This is the pressure body of a double-rod air cylinder, 3,000 a year. Distances run from each end face; both ends are alike.

- Piston: 32 mm finished bore; magnet sensed through the wall.
- Covers: stop faces 16.3 mm deep and 47.4 mm apart; flange 33.6 mm across, from 3.5 to 5.8 mm; O-ring groove ends at 9.3 mm; outside relieved to 29 mm from 10.4 to 15.3 mm.
- DIN 472 ring 34 x 1.5, outer face at 2 mm.
- Fixture: 34 mm square, M5 bolts right through or M6 screws from either end.
- Two Rc1/8 fittings on one face, tightened to 8 N·m.
- Switches, two side by side on any other face: T-foot 6 mm wide, neck 4.3, reaching 3.9 mm below the face, shoulders 1.2 mm below it; housings 8.2 mm wide.
- Pressure 1.0 MPa, proof 1.6.
- Section within 50 x 55 mm.

The switch feet need undercut grooves along the whole length, so the body is an extrusion in 6063-T6, which is also non-magnetic. At 80 mm each, 3,000 bodies use 240 m of profile, enough for a die.

The section is 45 mm square with two grooves on each of three faces, 16 mm apart: mouth 4.6, chamber 6.4, depth 4.2 mm. The fourth face carries a 15 mm rib for the ports. It leaves 2.6 mm beside each thread, which sees about 90 MPa at 8 N·m with taped threads, against a yield of about 214.

A 2 mm air drilling lies 11 mm from each end, past the O-ring and over the cover's relief.

The bore is honed to 32.04 mm, since hard anodising closes it. A 34 mm seat, 6 mm deep, takes the cover's flange. The corner holes are 5.5 mm, with 9 mm counterbores for the M5 heads and M6 threads below them.

The part in CadQuery (millimetres):

```python
"""Body."""

import math
import cadquery as cq

BORE = 32
BODY_LEN = 80
BORE_HONED = BORE + 0.04  # 32 H8 once it is anodised
SQUARE = 45
HALF = SQUARE / 2
ACROSS_CORNERS = 60
CORNER_BLEND = 3.5
RIB_TOP, RIB_R = 27, 1.5  # the port rib; its top is measured from the axis
RIB_W = 15  # the flanks stand out beyond the flat port land, so that the wall bears the wedging of a taper fitting
LEDGE_OUT, LEDGE_TOP, LEDGE_FOOT = 0.9, 24.6, 23.2  # the sloping ledge on each flank of the rib
SLOT_MOUTH, SLOT_W, SLOT_DEPTH, SLOT_LIP = 4.6, 6.4, 4.2, 1.2  # switch groove
SLOT_FLOOR_R, SLOT_LIP_R = 1.2, 0.3
SLOT_OFFSET = 8  # grooves from the middle of a face
LOBE_FROM, LOBE_R = 12.4, 2.6  # the upper lobes begin so far from the middle, and round off into the grooves beside the rib
BOLT_PITCH, BOLT_HOLE = 34, 5.5  # passes an M5 bolt
CBORE_D, CBORE_DEPTH, CBORE_CHAMFER = 9, 5.5, 0.25
MOUNT_THREAD = 6
MOUNT_FULL_THREAD = 11
MOUNT_DEPTH = MOUNT_FULL_THREAD + 1.5  # with the run-out that the tap's lead leaves
MOUNT_DRILL, MOUNT_DRILL_DEPTH = 5.6, 14  # formed in this hole, the thread's crests leave 5.15 for the M5 bolt
SEAT_D, SEAT_DEPTH, SEAT_CHAMFER = 34, 6, 0.3
LEAD_ANGLE, BORE_LEAD = 30, 0.4  # lead-in for the seals
RING_GROOVE_D, RING_GROOVE_W, RING_EDGE = 35.7, 1.6, 2  # groove for a DIN 472 ring 34 x 1.5
PORT_D = 9.73
PORT_FULL_THREAD = 6.2
PORT_THREAD_DEPTH = PORT_FULL_THREAD + 1.4  # with the run-out that the tap's lead leaves
PORT_DRILL, PORT_DEPTH = 8.4, 9  # the tapping drill for Rc1/8, with 1.5 pitches of room under the tap; finished flat, 2 mm above the bore: a 118° point would break through under the O-ring
PORT_MOUTH, PORT_FROM_END = 10, 8.5
AIR_D, AIR_OFFSET = 2, 2.5  # drilling from the port's floor into the chamber
CORNERS = [(a * BOLT_PITCH / 2, b * BOLT_PITCH / 2) for a, b in ((1, 1), (-1, 1), (-1, -1), (1, -1))]
PORTS = [(PORT_FROM_END, PORT_FROM_END + AIR_OFFSET), (BODY_LEN - PORT_FROM_END, BODY_LEN - PORT_FROM_END - AIR_OFFSET)]


def lead(radial):
    """Length of a seal's lead-in that is so deep."""
    return radial / math.tan(math.radians(LEAD_ANGLE))


def turned(points):
    """A solid turned about z from (diameter, z) corners."""
    return cq.Workplane("XZ").polyline([(d / 2, z) for d, z in points]).close().revolve(360, (0, 0, 0), (0, 1, 0))


def at_height(v, *heights):
    return any(abs(max(abs(v.X), abs(v.Y)) - height) < 0.001 for height in heights)


def body_outline():
    """The extrusion's outside: a lobed square, the port rib, six switch grooves, and an open groove on each side of the rib."""
    side, ledge = RIB_W / 2, RIB_W / 2 + LEDGE_OUT
    floor, lip = HALF - SLOT_DEPTH, HALF - SLOT_LIP
    flank = [(side, floor), (side, lip), (ledge, lip), (ledge, LEDGE_FOOT), (side, LEDGE_TOP), (side, RIB_TOP)]
    rib = flank + [(-x, y) for x, y in flank[::-1]]

    def on_faces(height):
        return [
            cq.Location((0, 0, 0), (0, 0, 1), turn) * cq.Location((x, height, 0))
            for turn in (90, 180, 270)
            for x in (-SLOT_OFFSET, SLOT_OFFSET)
        ]

    return (
        cq.Sketch()
        .rect(SQUARE, SQUARE)
        .circle(ACROSS_CORNERS / 2, mode="i")
        .vertices()
        .fillet(CORNER_BLEND)
        .reset()
        .push(on_faces((floor + lip) / 2))
        .rect(SLOT_W, lip - floor, mode="s")
        .reset()
        .push(on_faces(floor + SLOT_DEPTH / 2))
        .rect(SLOT_MOUTH, SLOT_DEPTH, mode="s")
        .reset()
        .push([(0, floor + SLOT_DEPTH / 2)])
        .rect(2 * LOBE_FROM, SLOT_DEPTH, mode="s")
        .reset()
        .polygon(rib + rib[:1])
        .clean()
        .reset()
        .vertices()
        .filter(lambda v: at_height(v, RIB_TOP, LEDGE_TOP, LEDGE_FOOT))
        .fillet(RIB_R)
        .reset()
        .vertices()
        .filter(lambda v: at_height(v, floor))
        .fillet(SLOT_FLOOR_R)
        .reset()
        .vertices()
        .filter(lambda v: at_height(v, lip, HALF) and min(abs(v.X), abs(v.Y)) < SLOT_OFFSET + SLOT_W / 2 + 0.1)
        .fillet(SLOT_LIP_R)
        .reset()
        .vertices()
        .filter(lambda v: at_height(v, HALF) and abs(abs(v.X) - LOBE_FROM) < 0.001)
        .fillet(LOBE_R)
        .reset()
    )


profile = (
    body_outline()
    .circle(BORE_HONED / 2, mode="s")
    .push(CORNERS)
    .circle(BOLT_HOLE / 2, mode="s")
    .reset()
)

seat = turned([(0, 0), (SEAT_D + 2 * SEAT_CHAMFER, 0), (SEAT_D, SEAT_CHAMFER), (SEAT_D, SEAT_DEPTH), (BORE_HONED + 2 * BORE_LEAD, SEAT_DEPTH),
               (BORE_HONED, SEAT_DEPTH + lead(BORE_LEAD)), (0, SEAT_DEPTH + lead(BORE_LEAD))])
ring_groove = turned([(BORE, RING_EDGE), (RING_GROOVE_D, RING_EDGE),
                      (RING_GROOVE_D, RING_EDGE + RING_GROOVE_W), (BORE, RING_EDGE + RING_GROOVE_W)])
mount = turned([(0, 0), (CBORE_D + 2 * CBORE_CHAMFER, 0), (CBORE_D, CBORE_CHAMFER), (CBORE_D, CBORE_DEPTH),
                (MOUNT_THREAD, CBORE_DEPTH), (MOUNT_THREAD, CBORE_DEPTH + MOUNT_DEPTH),
                (MOUNT_DRILL, CBORE_DEPTH + MOUNT_DEPTH), (MOUNT_DRILL, CBORE_DEPTH + MOUNT_DRILL_DEPTH),
                (0, CBORE_DEPTH + MOUNT_DRILL_DEPTH)])
end_cuts = seat.union(ring_groove)
for x, y in CORNERS:
    end_cuts = end_cuts.union(mount.translate((x, y, 0)))

body = (
    cq.Workplane("XY")
    .placeSketch(profile)
    .extrude(BODY_LEN)
    .cut(end_cuts)
    .cut(end_cuts.mirror("XY", (0, 0, BODY_LEN / 2)))
)

# ports, drilled down from the top of the rib
result = (
    body.copyWorkplane(cq.Workplane("ZX", origin=(0, RIB_TOP, 0)))
    .pushPoints([(port, 0) for port, air in PORTS])
    .cskHole(PORT_D, PORT_MOUTH, 90, PORT_THREAD_DEPTH)
    .pushPoints([(port, 0) for port, air in PORTS])
    .hole(PORT_DRILL, PORT_DEPTH)
    .pushPoints([(air, 0) for port, air in PORTS])
    .hole(AIR_D, RIB_TOP)
)
```
